The front axle of a small tracked toy rolls 13° each way about a lengthwise shaft, and this part carries that axle, its bevel gears and the two swinging track units. With the crossing of the shafts as datum, it pivots in a 4.75 mm hole that starts 18 mm ahead and in an 8.75 mm socket that starts 21 mm behind; the cross axle is 3 mm hexagon bar in flanged bushes 4.2 mm across and 4 mm long, with a gear 14.4 mm across and 17.65 mm long over its hubs, and the lengthwise pinion has a 5.6 mm journal starting 8.5 mm behind and tapering to 5.3 mm at its end, 24.2 mm behind. The tracks' sleeves, 6.95 mm in bore with two opposite key slots reaching 4.3 mm from the axis, start 20.5 mm out on each side and must stop against this part at the ends of their swing; a track takes 15 N at 42 mm out, grit must stay off the gears, and 20,000 are needed a year.

Gears, pivots and track bearings must keep their places to each other, so I put them all in one ABS moulding, open below so that the gears go in there and a cover can close it. The side walls are about 1.6 mm.

The 4.4 mm nose pin and the 8.4 mm neck lie on the pinion's axis, so rolling leaves the mesh alone. A bulkhead right behind the pinion's teeth gives it a second bearing besides the neck; held in the neck alone, where the tapered journal has 0.4 to 0.5 mm of play, the teeth could stray about 0.9 mm from the axis.

The tubes are 6.5 mm where the sleeves turn and thicken toward the case. With 15 N at 42 mm, the moment at the step, 20.2 mm out, is 327 N·mm, or about 14 MPa. Two keys on each tube, 8.2 mm across, stop the swing. Inside, the bore narrows to 3.65 mm beside the gear, which backs up the axle, and opens to 4.3 mm for the bush. Two bosses inside take the cover's screws.

CAD program (CadQuery, mm):

```python
"""Front axle housing."""

import math
import cadquery as cq

WALL = 1.6
DRAFT, FINE = 1, 0.6  # degrees: walls; ribs, bores and seats
PLAY = 0.2
LEAD_IN = 0.3
SMALL_PILOT = 1.55
SMALL_BOSS = 5.2
AXLE_X = 55
TRACK_Y = 42
SLEEVE_Z = 21.5
KEY_W, KEY_R, KEY_L = 1.8, 4.1, 10.2  # two keys on each axle tube stop the swing
CASE_X, CASE_HALF, CASE_Z, CASE_R, ROOF_Z = (-16.1, 18.4), 10.7, (-7.7, 8.9), 2.6, 7.5
COLLAR_D, COLLAR_Y, TUBE_ROOT, TUBE_NECK, TUBE_D, TUBE_Y, TUBE_END = 14.3, 12, 9, 7.4, 6.5, 20.2, 31.5
EYELET_L = 4
EYELET_SEAT = 4.3
TUBE_THROAT = 3.65  # it backs up the axle beside the gear
TUBE_BORE = [(0, CASE_HALF - 2), (TUBE_THROAT / 2, CASE_HALF - 2), (EYELET_SEAT / 2, TUBE_END - EYELET_L), (EYELET_SEAT / 2, TUBE_END), (0, TUBE_END)]
NECK_ROOT, NECK_STEP, NECK_D, NECK_END = 11.1, 20.8, 8.4, 24.2
JOURNAL_BORE = 5.8
BULKHEAD_X = (8.5, 10.7)
BULKHEAD_LOW = -4.4
NOSE_PIN, NOSE_PIN_L, NOSE_BLOCK = 4.4, 4.4, (1.8, 4)
NOSE_PIN_R = 1.2
COVER_SCREW, COVER_SEAT, COVER_PAD = (11.6, 7.6), -3.6, 3.9
NOSE_X = -72.9


def slope(length, degrees):
    return length * math.tan(math.radians(degrees))


def axle_case(start, end, inset=0, draft=DRAFT):
    """A rounded block from start to end; it narrows by the draft."""
    outline = (
        cq.Sketch()
        .rect(CASE_X[1] - CASE_X[0] - 2 * inset, 2 * (CASE_HALF - inset))
        .vertices()
        .fillet(CASE_R - inset / 2)
    )
    return (
        cq.Workplane("XY", origin=(sum(CASE_X) / 2, 0, start))
        .placeSketch(outline)
        .extrude(end - start, taper=draft)
    )


nose = 0.1 - NOSE_X - AXLE_X

housing = axle_case(0, CASE_Z[1]).faces(">Z").edges().fillet(2)
housing = housing.union(axle_case(0, CASE_Z[0]))

# Axle tubes with their keys
tube_profile = (
    cq.Sketch()
    .polygon([
        (0, CASE_HALF - 1), (COLLAR_D / 2, CASE_HALF - 1), (COLLAR_D / 2, COLLAR_Y - 0.5), (TUBE_ROOT / 2, COLLAR_Y), (TUBE_NECK / 2, TUBE_Y),
        (TUBE_D / 2, TUBE_Y), (TUBE_D / 2, TUBE_END - LEAD_IN), (TUBE_D / 2 - LEAD_IN, TUBE_END), (0, TUBE_END), (0, CASE_HALF - 1),
    ])
    .vertices(cq.selectors.NearestToPointSelector((TUBE_ROOT / 2, COLLAR_Y, 0)))
    .fillet(1)
)
tube = cq.Workplane("XY").placeSketch(tube_profile).revolve(360, (0, 0), (0, 1))
keys = (
    cq.Workplane("ZX", origin=(0, TUBE_Y - 0.5, 0))
    .rect(KEY_W, 2 * KEY_R)
    .extrude(TRACK_Y - SLEEVE_Z + KEY_L - (TUBE_Y - 0.5), taper=FINE)
    .faces(">Y").edges().fillet(LEAD_IN)
)
tube = tube.union(keys)
housing = housing.union(tube).union(tube.mirror("XZ"))

# Neck
neck = (
    cq.Workplane("XY")
    .polyline([
        (CASE_X[1] - 1, 0), (CASE_X[1] - 1, NECK_ROOT / 2), (NECK_STEP - 0.1, NECK_ROOT / 2), (NECK_STEP, NECK_D / 2),
        (NECK_END - LEAD_IN, NECK_D / 2), (NECK_END, NECK_D / 2 - LEAD_IN), (NECK_END, 0),
    ])
    .close()
    .revolve(360, (0, 0), (1, 0))
)
housing = housing.union(neck)

# Nose block and pin
block_x = (PLAY - nose, CASE_X[0] + 1)
for height in (NOSE_BLOCK[1], -NOSE_BLOCK[1]):
    housing = housing.union(
        cq.Workplane("XY", origin=(sum(block_x) / 2, 0, 0))
        .rect(block_x[1] - block_x[0], 2 * NOSE_BLOCK[0])
        .extrude(height, taper=DRAFT)
    )
pin = (
    cq.Workplane("XY")
    .moveTo(-nose + 1, 0)
    .lineTo(-nose + 1, NOSE_PIN / 2)
    .lineTo(-nose - NOSE_PIN_L + NOSE_PIN_R, NOSE_PIN / 2)
    .tangentArcPoint((-NOSE_PIN_R, -NOSE_PIN_R))
    .lineTo(-nose - NOSE_PIN_L, 0)
    .close()
    .revolve(360, (0, 0), (1, 0))
)
housing = housing.union(pin)

# Gear room, bulkhead, cover bosses and shaft bores
housing = housing.cut(axle_case(CASE_Z[0], ROOF_Z, WALL, FINE).faces(">Z").edges().fillet(0.8))
x, y = COVER_SCREW
bulkhead = (
    cq.Workplane("XY", origin=(sum(BULKHEAD_X) / 2, 0, ROOF_Z + 0.2))
    .rect(BULKHEAD_X[1] - BULKHEAD_X[0], 2 * y)
    .extrude(BULKHEAD_LOW - ROOF_Z - 0.2, taper=FINE)
)
boss = (
    cq.Workplane("XY", origin=(x, y, ROOF_Z + 0.2))
    .circle((SMALL_BOSS - 0.4) / 2)
    .extrude(COVER_SEAT - ROOF_Z - 0.2, taper=FINE)
)
housing = housing.union(bulkhead).union(boss).union(boss.mirror("XZ"))

# The seat of a cover screw, open to the side
half = COVER_PAD + PLAY
pad_y = (y - half + PLAY, CASE_HALF + 2)
pad = (
    cq.Workplane("XY", origin=(x, sum(pad_y) / 2, CASE_Z[0]))
    .placeSketch(cq.Sketch().rect(2 * half, pad_y[1] - pad_y[0]).vertices("<Y").fillet(half - 1))
    .extrude(COVER_SEAT - CASE_Z[0], taper=DRAFT)
)

# A cored hole with a lead-in at its mouth
pilot_r, pilot_end = (SMALL_PILOT + 0.05) / 2, ROOF_Z - 3
pilot = (
    cq.Workplane("XZ", origin=(x, y, 0))
    .polyline([
        (0, COVER_SEAT), (pilot_r + LEAD_IN, COVER_SEAT), (pilot_r, COVER_SEAT + LEAD_IN),
        (pilot_r - slope(pilot_end - COVER_SEAT, FINE), pilot_end), (0, pilot_end),
    ])
    .close()
    .revolve(360, (0, 0), (0, 1))
)
tube_bore = cq.Workplane("XY").polyline(TUBE_BORE).close().revolve(360, (0, 0), (0, 1))
for tool in (pad, pilot, tube_bore):
    housing = housing.cut(tool).cut(tool.mirror("XZ"))

neck_bore = (
    cq.Workplane("YZ", origin=(BULKHEAD_X[0], 0, 0))
    .circle(JOURNAL_BORE / 2)
    .extrude(NECK_END - BULKHEAD_X[0])
)
housing = housing.cut(neck_bore)

result = housing
```
